The right mop pad's motor, worm drive and spindle must rise 12 mm together, to lift the pad off carpet. We need the lower frame that holds them; a cover will close it from above, and hold the spindle's upper bearing and a bearing at the worm's inner end.

Datum: the spindle's axis at the chassis floor's upper face, with the frame down. The floor is 3 mm thick and has a hole of 25.8 mm for the spindle. Two fixed 4 mm steel pins stand 17 mm to each side, 15 behind. The spindle's lower bearing is 21 x 5 mm, from 9.5 to 4.5 below. The motor's face is 18 outward; its shaft is 20.8 ahead and 14.5 up, with a 6.4 mm boss and two M3 holes 17 mm apart, one above the other. The worm wheel is 33.6 mm across, from 12.5 to 16.5 up.

Keep within 27 mm to the sides, 32 ahead, 24 behind and 34 up. The pad takes 0.15 N m, and water splashes from below. 300,000 a year.

The frame slides on steel pins thousands of times, so I mould it in PA6, which wears well on steel. PA6 swells in damp, so the guides must not be tight or fixed in spacing.

Two tubes, 11.7 mm high, run on the pins with at least 0.2 mm of play on the diameter. One hole is round. The other is 0.5 mm longer sideways, so that small errors in spacing cannot jam the lift. The pins also hold the pad's torque: 0.15 / 0.034 = 4.4 N on each.

The base is a 2 mm plate that clears the floor by 0.3 mm. Below it a boss of 25.2 mm passes through the chassis hole and holds the spindle's bearing between crush ribs, on a step that keeps it from falling through. The ribs alone don't hold it for long: PA6 grows by some 0.7% in room air, and more when wet. That is 0.15 mm on the 21 mm seat, against 0.09 mm of grip. So I also glue the bearing's outer ring in with epoxy, for which the ribs leave gaps of 0.15 mm. The ribs centre the ring while the epoxy sets, and then key it against turning. A worn bearing is therefore changed together with its frame.

The motor bolts to an upright wall, 1.8 mm thick, moulded with the plate, so one part sets the motor shaft's distance from the spindle's lower bearing. The cover's bearings place the other ends, so the worm's mesh depends on both parts. A slide forms its face and holes. Two posts take the cover's screws.

The part in build123d (millimetres):

```python
"""Right pad carrier.

The spindle's axis is x = y = 0, and the chassis floor's upper face is z = 25; +y is behind.
The numbers describe the left carrier, whose outward side is +x; the right one is its mirror image, with -x outward.
"""

from functools import cache
from math import acos, atan2, copysign, cos, degrees, hypot, radians, sin, tan
from build123d import *

DRAFT = 0.5
LAND = 2.6  # the straight part of a seat that grips
CRUSH = 0.09  # the interference of crush ribs, on the diameter
PILOT, CLEAR, BOSS = 2.3, 3.2, 6  # CLEAR passes the motor's M3 screws; the others are for ST2.9, not used here
SMALL_PILOT = 1.75  # for the cover's thread-forming screws ST2.2
SMALL_BOSS = 5
SIDES = (1, -1)
WORM_WHEEL, WORM_PITCH_R = (0.8, 40, 0), 4.8
CASE_FLOOR = 1.8
MOTOR_HOLES = 17
MOTOR_BOSS = 6.4
CARRIER_Z, CARRIER_TOP, WORM_Z, PAD_MOTOR_X, PAD_BEARINGS = 25.3, 53, 39.5, 18, (15.5, 45)
PAD_GUIDES, PAD_POSTS = [(s * 17, 15) for s in SIDES], [(-19, -11), (20.2, 2)]
LEAN = tan(radians(DRAFT))
SIDE = Plane.YZ


def polar(r, angle, origin=(0, 0)):
    return origin[0] + r * cos(radians(angle)), origin[1] + r * sin(radians(angle))


def filled(edges):
    face = Face(Wire(edges))
    return Sketch([face if face.normal_at().Z > 0 else -face])


def outline(points):
    """A polygon of (x, y) or (x, y, corner radius)."""
    corners, edges = [], []
    for before, here, after in zip([points[-1], *points], points, [*points[1:], points[0]]):
        p, r = Vector(*here[:2]), here[2] if len(here) > 2 else 0
        a, b = (Vector(*before[:2]) - p).normalized(), (Vector(*after[:2]) - p).normalized()
        half = acos(a.dot(b)) / 2
        corners.append((p + a * (r / tan(half)), p + (a + b).normalized() * (r / sin(half) - r), p + b * (r / tan(half))) if r else (p,))
    for corner, following in zip(corners, [*corners[1:], corners[0]]):
        if len(corner) > 1:
            edges.append(Edge.make_three_point_arc(*corner))
        if (following[0] - corner[-1]).length > 1e-6:
            edges.append(Edge.make_line(corner[-1], following[0]))
    return filled(edges)


def corners_of(x0, x1, y0, y1, r=0):
    return [(x0, y0, r), (x1, y0, r), (x1, y1, r), (x0, y1, r)]


def rect(x0, x1, y0, y1, r=0):
    return outline(corners_of(x0, x1, y0, y1, r))


def discs(d, points=((0, 0),)):
    return Sketch([Face(Wire.make_circle(d / 2, Plane((p[0], p[1], 0)))) for p in points])


def belt(circles, grow=0):
    """The outline of a belt round circles (x, y, r), which are listed anticlockwise."""
    circles, edges = [(x, y, r + grow) for x, y, r in circles], []
    normals = [degrees(atan2(b[1] - a[1], b[0] - a[0]) - acos((a[2] - b[2]) / hypot(b[0] - a[0], b[1] - a[1]))) for a, b in zip(circles, [*circles[1:], circles[0]])]
    for k, (circle, following) in enumerate(zip(circles, [*circles[1:], circles[0]])):
        start, sweep = normals[k - 1], (normals[k] - normals[k - 1]) % 360
        edges.append(Edge.make_three_point_arc(*(polar(circle[2], start + sweep * f, circle) for f in (0, 0.5, 1))))
        edges.append(Edge.make_line(polar(circle[2], normals[k], circle), polar(following[2], normals[k], following)))
    return filled(edges)


def ribbed(d, points=((0, 0),)):
    """A seat that grips that diameter by eight crush ribs, which take up the scatter of moulding."""
    return discs(d + 0.3, points) - discs(1.6, [polar((d - CRUSH) / 2 + 0.8, a, p) for p in points for a in evenly(8, 22.5)])


def slot(a, b, width):
    return belt([(*a, width / 2), (*b, width / 2)])


def evenly(count, start=0):
    return [start + k * 360 / count for k in range(count)]


def prism(sketch, start, end, draft=DRAFT, on=Plane.XY):
    """The sketch drawn from one level of its plane to another; its walls lean in by the draft on the way."""
    plane, way, solids = on.offset(start), on.z_dir * (1 if end > start else -1), []
    for face in sketch.faces():
        solid = Solid.extrude(plane.from_local_coords(face), way * abs(end - start))
        walls = [f for f in solid.faces() if abs(f.normal_at().dot(way)) < 0.01]
        solids.append(solid.draft(walls, Plane(plane.origin, z_dir=way), draft) if draft else solid)
    return Part(solids)


def pad(sketch, start, end, draft=DRAFT, on=Plane.XY):
    add(prism(sketch, start, end, draft, on))


def pocket(sketch, mouth, floor, draft=DRAFT, on=Plane.XY):
    add(prism(sketch, mouth, floor, draft, on), mode=Mode.SUBTRACT)


def holes(d, points, start, end, on=Plane.XY):
    pocket(discs(d, points), start, end, 0, on)


def gripping(sketch, floor, mouth, lead_in=1.5):
    """A seat that is straight next to its floor and opens toward its mouth."""
    level = floor + copysign(LAND, mouth - floor)
    pocket(sketch, level, floor, 0)
    pocket(sketch, level, mouth, -lead_in)


def cut(*solids):
    add(solids, mode=Mode.SUBTRACT)


def bosses(points, root, top, small=False, on=Plane.XY):
    """Bosses for thread-forming screws, with their pilot holes."""
    depth = (6.3 if small else 8.5) * (1 if top > root else -1)
    pad(discs((SMALL_BOSS if small else BOSS) + abs(top - root) / 60, points), root, top, on=on)
    pocket(discs((SMALL_PILOT if small else PILOT) + 0.05, points), top, top - depth, on=on)


def pitch_r(gear):
    return gear[0] * gear[1] / 2


WORM_Y = -pitch_r(WORM_WHEEL) - WORM_PITCH_R


def mirrored(piece):
    with BuildPart() as part:
        add(piece)
        mirror(about=Plane.YZ, mode=Mode.REPLACE)
    return part.part


def carrier_outline(inset=0):
    return outline([(-25 + inset, 21.5 - inset, 7 - inset), (-25 + inset, -29.5 + inset, 7 - inset), (PAD_MOTOR_X - inset, -29.5 + inset), (PAD_MOTOR_X - inset, -7 + inset),
                    (25 - inset, -4 + inset), (25 - inset, 21.5 - inset, 7 - inset)])


PAD_MOTOR_SCREWS = [(WORM_Y, WORM_Z + s * MOTOR_HOLES / 2) for s in SIDES]
MOTOR_WALL = (PAD_MOTOR_X - CASE_FLOOR, PAD_MOTOR_X, -29.5, -12)


def guide_holes(d):
    """One is round and one a slot, so that the pins' spacing can't bind them."""
    x, y = PAD_GUIDES[1]
    return discs(d, PAD_GUIDES[:1]) + slot((x - 0.25, y), (x + 0.25, y), d)


def pad_motor_face():
    return prism(rect(PAD_MOTOR_X, 60, MOTOR_WALL[2] - 1, MOTOR_WALL[3] + 1), CARRIER_Z, CARRIER_TOP, 0)


def pad_motor_holes():
    return prism(discs(MOTOR_BOSS + 0.1, [(WORM_Y, WORM_Z)]) + discs(CLEAR, PAD_MOTOR_SCREWS), 60, MOTOR_WALL[0] - 0.2, 0, SIDE)


@cache
def make_left_pad_carrier():
    top, under = CARRIER_Z + 2, CARRIER_TOP - 2
    with BuildPart() as part:
        pad(carrier_outline(), CARRIER_Z, top, 0)
        pad(rect(MOTOR_WALL[0] - (WORM_Z - top) * LEAN, PAD_MOTOR_X + 1, *MOTOR_WALL[2:]), top, CARRIER_TOP - 0.5)
        cut(pad_motor_face())
        pad(discs(25.2), CARRIER_Z, PAD_BEARINGS[0] - 1.5, 0.8)
        gripping(ribbed(21), PAD_BEARINGS[0], top, 1)  # bearing 6801, its outer ring glued in with epoxy between the ribs
        holes(12.6, [(0, 0)], PAD_BEARINGS[0] - 1.5, PAD_BEARINGS[0] - 0.4)
        holes(18.5, [(0, 0)], PAD_BEARINGS[0] - 0.4, PAD_BEARINGS[0])
        bosses(PAD_POSTS, top, under, small=True)
        pad(discs(7.8, PAD_GUIDES), top, 37)
        pocket(guide_holes(4.44), 37, CARRIER_Z, 0.6)
        cut(pad_motor_holes())
    return part.part


@cache
def make_right_pad_carrier():
    return mirrored(make_left_pad_carrier())


result = make_right_pad_carrier()
```
